The root of a motorised thumb needs a guard. It is the first thing to hit a door frame, and its joint must not pinch skin. Coordinates start at the joint's spindle: x forward along the mounting block, z up from it.

The block is 15.6 mm wide, with a fork whose cheeks are 1.5 mm thick and end at z = 3.4, flat between x = -7.3 and 1.4. The 3 mm spindle sticks out to ±9 mm. Under the guard, the thumb's root sweeps a 15.4 mm radius as the thumb bends from 61 to 126° below the x direction. From behind, an arm 9 mm wide comes down onto the block, behind x = -13. The guard has to come off for repair without harming anything. Volume is 300 a year.

The guard is a rounded hood, moulded in PC-ABS because it has to be tough and its shape curves both ways. The wall is 1.05 mm.

The crown stands 19.5 mm above the spindle, so the 15.4 mm sweep passes inside. In front, a nose curls down over the root and is cut away below, where the thumb comes out. At the back, a 10 mm opening lets the 9 mm arm through. Each side swells into a low cushion.

It springs over the ends of the spindle, which sit in two 3 mm holes, and pulls off the same way. One pair of holes alone would let it rock. So two ribs on each side stand on the block's cheeks, and they also lead a knock from above into metal, unless it lands ahead of the spindle.

The ribs alone would not hold a knock on the nose. The middle of the front ribs is 0.6 mm ahead of the spindle's axis, so 20 N down on the nose, 14 mm ahead, would put 20 × 14 / 0.6 = 467 N on two feet of 0.9 mm² each. That is about 260 MPa, and PC-ABS yields near 50, so the feet would crush and the guard would tip forward. So a second pair of holes, 2 mm wide, at x = -9 and z = 0.5, holds the back down. There the same knock pulls with 20 × 14 / 9 = 31 N, which is 7 MPa on two edges of 2 × 1.05 mm.

These holes sit on two pins that the block's designer is asked to add. They are 2 mm thick and 3.7 mm long, and are pressed into the cheeks flush with the inside, so that they stick out to ±10 mm. Each side of the guard springs out about 1 mm to pass them, as it does at the spindle.

The sides have about 1° of draft. The pin holes are drilled in line after moulding, which keeps the mould free of side cores.

The model, in CadQuery:

```python
"""Thumb cover."""

import math
import cadquery as cq

SPINDLE_D = 3
THUMB_PIN_AT, THUMB_PIN_D = (-9, 0.5), 2  # pins in the block's cheeks; they keep the cover from tipping forward
THUMB_BLOCK_TOP = 3.4
CAP_WALL = 1.05
THUMB_CAP = [(-27, 8.3, 12.5), (-18, 8.4, 14.8), (-9, 8.9, 17.7), (-1, 9.2, 19.5), (5.5, 9.2, 19.4), (10.5, 9.1, 17.7),
             (13.4, 8.9, 14.6), (15.2, 8.5, 9.8), (16, 8.1, 6)]  # x, half width, top; its nose curls over the drive's root
THUMB_SWELL = [(-26.5, 9.2, 9), (-20, 9.3, 11), (-12, 10.1, 13), (-0.8, 10.3, 13.8)]  # the cushion on each side
THUMB_SWELL_R, THUMB_CAP_RIBS, RIB_INSIDE = 4, (-6.4, 0.6), 6.7  # the ribs stand on the block's cheeks
THUMB_CAP_SIDE = [(-24.2, -2), (-7, -2, 6), (-1.5, -4.2, 4), (2.8, -4.2, 3), (5.4, -0.6, 6), (11, 3.2, 4), (17, 11.5), (17.6, 22), (-25.6, 22)]


def outline(corners):
    """A polygon whose corners are rounded where they name a radius."""
    points = [c[:2] for c in corners]
    s = cq.Sketch().polygon([*points, points[0]])
    for c in corners:
        if len(c) > 2:
            s = s.reset().vertices(cq.selectors.NearestToPointSelector((c[0], c[1], 0))).fillet(c[2])
    return s.reset()


def section(x, half, top, n, mid, slope):
    """The outline across X at x: half wide to each side at height mid, closed flat there, and arched up to top. n: 2 an ellipse, 3 full, 6 nearly square. It leans in from mid by slope, the draft."""
    high = top - mid
    lean = min(slope * high, 0.6 * half)
    turns = [k * math.pi / 400 for k in range(401)]
    rise = [abs(math.sin(t)) ** (2 / n) if 0 < k < 400 else 0 for k, t in enumerate(turns)]
    fine = [cq.Vector(x, (half - lean * r) * math.copysign(abs(math.cos(t)) ** (2 / n), math.cos(t)), mid + high * r) for t, r in zip(turns, rise)]
    run = [0]
    for a, b in zip(fine, fine[1:]):
        run.append(run[-1] + (b - a).Length)
    points = [fine[0]]
    for k in range(1, 12):
        s = run[-1] * k / 12
        i = max(j for j, length in enumerate(run) if length <= s)
        points.append(fine[i] + (fine[i + 1] - fine[i]) * ((s - run[i]) / (run[i + 1] - run[i])))
    points.append(fine[-1])
    ways = [cq.Vector(0, -lean, way * high).normalized() * (run[-1] / 12) for way in (1, -1)]
    curve = cq.Edge.makeSpline(points, tangents=ways, parameters=list(range(13)), scale=False)
    base = cq.Edge.makeLine(cq.Vector(x, -half, mid), cq.Vector(x, half, mid))
    return cq.Wire.assembleEdges([curve, base])


def even(rows):
    """Rows at even steps, on curves that pass through the given ones and never overshoot them: a loft through uneven sections bulges."""
    steps = [math.hypot(b[0] - a[0], max(abs(v - u) for u, v in zip(a[1:], b[1:]))) for a, b in zip(rows, rows[1:])]
    rates = [[(v - u) / h for u, v in zip(a, b)] for a, b, h in zip(rows, rows[1:], steps)]
    slopes = [rates[0], *([2 * p * q / (p + q) if p * q > 0 else 0 for p, q in zip(a, b)] for a, b in zip(rates, rates[1:])), rates[-1]]
    out, count = [], 20
    for i in range(count):
        s, k = i * sum(steps) / (count - 1), 0
        while k < len(steps) - 1 and s > steps[k]:
            s, k = s - steps[k], k + 1
        t, h = s / steps[k], steps[k]
        out.append([(1 + 2 * t) * (1 - t) ** 2 * a + t * (1 - t) ** 2 * h * p + t * t * (3 - 2 * t) * b + t * t * (t - 1) * h * q
                    for a, b, p, q in zip(rows[k], rows[k + 1], slopes[k], slopes[k + 1])])
    return out


def laid(rows, wall, edge, past=1.0):
    """The rows, moved in by the wall; the last end is closed flat with an edge radius, or left open."""
    if wall:
        near = zip([rows[0], *rows], rows, [*rows[1:], rows[-1]])
        rows = [(r[0], *(v - wall * math.hypot(1, (q - p) / (b[0] - a[0])) for v, p, q in zip(r[1:], a[1:], b[1:]))) for a, r, b in near]
        rows = [(rows[0][0] - past, *rows[0][1:]), *rows[1:]]
    x, half, top = rows[-1]
    if edge:
        x, depth = x - wall, max(edge - wall, 1)
        last = [(x - depth * (1 - math.sqrt(1 - f * f)), half - depth * (1 - f), top - depth * (1 - f))
                for f in (1, 0.99, 0.97, 0.93, 0.87, 0.8, 0.7, 0.6, 0.5, 0.4, 0.3, 0.2, 0.12)]
    else:
        last = [(x + past * bool(wall), half, top)]
    return even([*rows[:-1], *last])


def body(rows, n, mid, wall=0.0, edge=0, draft=1):
    """A smooth solid along X through rows (x, half, top), flat at mid.
    With wall: the room inside, which runs past an open end and reaches 1 past mid."""
    rows = laid(rows, wall, edge)
    near = [(rows[max(k - 1, 0)], rows[min(k + 1, len(rows) - 1)]) for k in range(len(rows))]
    steep = [min(math.hypot(1, abs(b[1] - a[1]) / (b[0] - a[0])), 4) for a, b in near]
    floor = mid - bool(wall)
    return cq.Solid.makeLoft([section(*r, n, floor, math.tan(math.radians(draft)) * s) for r, s in zip(rows, steep)])


def thumb_cap_ribs():
    ribs = cq.Workplane("XY")
    for x in THUMB_CAP_RIBS:
        for s in (1, -1):
            rib = (
                cq.Workplane("XY", origin=(x, s * (RIB_INSIDE + 0.2 + 11) / 2, THUMB_BLOCK_TOP))
                .rect(1, 11 - RIB_INSIDE - 0.2)
                .workplane(offset=18 - THUMB_BLOCK_TOP)
                .center(0, -s * 0.1)
                .rect(1.3, 11 - RIB_INSIDE)
                .loft(ruled=True)
            )
            ribs = ribs.add(rib)
    return ribs.combine()


def thumb_hood(wall):
    cap = body(THUMB_CAP, 3.1, -5, wall)
    swell = body(THUMB_SWELL, 4.5, -4.6, wall, edge=THUMB_SWELL_R)
    return cq.Workplane(obj=cap).union(cq.Workplane(obj=swell))


# the arm passes here
arm_slot = (
    cq.Workplane("XY")
    .placeSketch(
        cq.Sketch().rect(16.2, 10).vertices().fillet(1).reset().moved(cq.Location((-20.9, 0, 4))),
        cq.Sketch().rect(15.8, 9.6).vertices().fillet(1).reset().moved(cq.Location((-21.1, 0, 21))),
    )
    .loft(ruled=True)
)

room = thumb_hood(CAP_WALL).union(arm_slot).cut(thumb_cap_ribs())
side = cq.Workplane("XZ").placeSketch(outline(THUMB_CAP_SIDE)).extrude(12, both=True)
outer = thumb_hood(0).intersect(side)
pins = (
    cq.Workplane("XZ")
    .circle(SPINDLE_D / 2)
    .moveTo(*THUMB_PIN_AT)
    .circle(THUMB_PIN_D / 2)
    .extrude(11, both=True)
)

result = outer.cut(room).cut(pins)
```
